Food on a robot's shelf is covered by two half-domes. The front one is a lid that rolls back 90 degrees; this is the fixed rear one. Measure from the lid's hinge axis.

- The lid's inside has a radius of 190.5. Its cheeks are 169 to each side near the hinge and lean in by 3 degrees.
- When shut, the lid's rear rim lies 14 behind the axis. No gap may show from above.
- The tray's rim is 15 below the axis.
- Two fixing blocks stand on the tray, their outer faces at ±160.7 midway between their threads, leaning in 3 degrees both toward the top and toward the rear, each with M3 threads 30 and 74 behind the axis and 8.6 below.
- A key must reach the lid's hinge screws, within 13.4 of the axis, from inside.
- Dishes 250 across and 120 high stand 29 below the axis.
- The lid's hinge blocks, their inner faces at ±176.5, reach 32 behind the axis. The shelf above starts 196 above it; the back is open.
- Guests see the food through it; staff wipe it and take it off in place.

600 a year.

It has to be clear, tough and cheap to tool for, which points to 2.5 mm polycarbonate sheet, vacuum formed over a polished tool.

The outside radius is 187.5, so the lid passes 3 mm above it. At the front rim, which runs on straight, that falls to 2.5 mm, and at the foot of the rear wall, which drafts outward, to 2 mm. The cheeks stand 165.5 from the middle at the hinge, 3.5 mm inside the lid's. They lean by the same 3 degrees, which frees the hood from its tool and keeps it clear of the rolling lid. The gap isn't even, though: with the lid some 40 degrees open it narrows to about 1.7 mm at the hood's front rim, so lid and hood may be out by no more than that between them. Corners of 100 mm radius between roof and cheeks limit the sheet's thinning, and still clear the dishes.

The front rim runs 14 mm ahead of the axis. With the lid's 14 mm behind it, the two overlap by 28 mm when shut.

The lower rim is cut at the tray's height. Round the hinge the cheeks are routed away to 14 mm behind and above the axis, so a key reaches the lid's screws. Four 3.4 mm holes take the M3 fixing screws. Once they are out the hood can't be lifted, since the lid lies over it both open and shut; with the lid shut, it slides straight back and out. With M3 x 6 button screws, the front two have 10.5 mm between their heads and the hinge blocks, and need 3.5 mm of that to turn out. An ordinary 2 mm key is too long for this, so staff need one with its short arm cut to 7 mm.

The part in build123d (millimetres):

```python
"""Hood. The origin is on the lid's hinge axis, midway between the cheeks; Z is up, and the hood's rear points to -Y."""

import math
from functools import cache
from build123d import *

SIDES = (-1, 1)
WALL = 2.5  # polycarbonate sheet, before it thins in forming
CLEAR = {3: 3.4, 4: 4.5, 5: 5.5, 6: 6.6, 10: 10.5}
TRAY_H = 22
PIVOT_Z = 37
LID_LAP = 14
LID_DRAFT = 3
HOOD_HALF, HOOD_R, HOOD_CORNER = 165.5, 187.5, 100
CLEAT, CLEAT_Y, CLEAT_SUNK, HOOD_SCREWS = (60, 8, 14), 52, 0.6, [(s * 22, 0) for s in SIDES]
HUB_D = 28


def level(z):
    return Plane.XY.offset(z)


def side(x):
    """Sketch in (y, z); the normal is +X."""
    return Plane.YZ.offset(x)


def front(y):
    """Sketch in (x, z); the normal is -Y."""
    return Plane.XZ.offset(-y)


def rounded(size, r=0, at=((0, 0),)):
    """Rectangles with corner radius r; slots where r is half the shorter side."""
    with BuildSketch() as sketch:
        with Locations(*at):
            if 2 * r >= min(size):
                SlotOverall(max(size), min(size), rotation=90 * (size[1] > size[0]))
            elif r:
                RectangleRounded(*size, r)
            else:
                Rectangle(*size)
    return sketch.sketch


def circles(points, d):
    with BuildSketch() as sketch:
        with Locations(*points):
            Circle(d / 2)
    return sketch.sketch


def pad(plane, sketch, depth, mode=Mode.ADD):
    extrude(plane * sketch, amount=depth, dir=plane.z_dir, mode=mode)


def pocket(plane, sketch, depth):
    pad(plane, sketch, depth, Mode.SUBTRACT)


def holes(plane, points, d, depth):
    pocket(plane, circles(points, d), depth)


def box(x, y, z, mode=Mode.ADD):
    pad(level(z[0]), rounded((x[1] - x[0], y[1] - y[0]), at=[(sum(x) / 2, sum(y) / 2)]), z[1] - z[0], mode)


def keep(plane):
    """Keeps what lies on the side to which the plane faces."""
    split(bisect_by=plane, keep=Keep.TOP)


def drop(plane):
    split(bisect_by=plane, keep=Keep.BOTTOM)


@cache
def dome(half, r, corner, flat=0.0):
    """A quarter drum about X with drafted cheeks, which runs on past both rims."""
    k, a = math.tan(math.radians(LID_DRAFT)), math.radians(LID_DRAFT)
    rim = Vector(-r * math.cos(a), r * math.sin(a))
    with BuildPart() as part:
        with BuildSketch(Plane.YZ):
            with BuildLine():
                RadiusArc(rim, (0, r), r)
                Polyline((0, r), (30, r), (30, -30), (rim.X - (rim.Y + 30) * k, -30), rim)
            make_face()
        extrude(amount=200, both=True)
        for s in SIDES:
            drop(Plane((s * half, 0, 0), z_dir=(s, -k, k)))
        fillet(edges().filter_by(lambda e: abs(e.center().X) > 100 and Vector((e @ 0.5).Y, (e @ 0.5).Z).length > r - 0.5), corner)
        if flat:
            box((-flat, flat), (-250, 50), (-50, 250), Mode.INTERSECT)
    return part.part


def hood_form(wall=0.0):
    return dome(HOOD_HALF - wall, HOOD_R - wall, HOOD_CORNER - wall)


def hub_notch():
    """Lets a key reach the hub's screws, so that a lid is changed in place."""
    return rounded((2 * HUB_D, 2 * HUB_D), HUB_D / 2, [(HUB_D / 2, -HUB_D / 2)])


def hood_cheek(s):
    """The inside of a cheek, facing out, between its two screws."""
    k, z = math.tan(math.radians(LID_DRAFT)), TRAY_H - CLEAT_SUNK + CLEAT[2] / 2 - PIVOT_Z
    return Plane((s * (HOOD_HALF - WALL - k * (CLEAT_Y + z)), -CLEAT_Y, z), x_dir=(k, s, 0), z_dir=(s, -k, k))


with BuildPart() as part:
    add(hood_form())
    add(hood_form(WALL), mode=Mode.SUBTRACT)
    keep(front(LID_LAP))
    keep(level(TRAY_H - PIVOT_Z))
    pocket(side(-200), hub_notch(), 400)
    for s in SIDES:
        holes(hood_cheek(s).offset(-1), HOOD_SCREWS, CLEAR[3], WALL + 2)

result = part.part
```
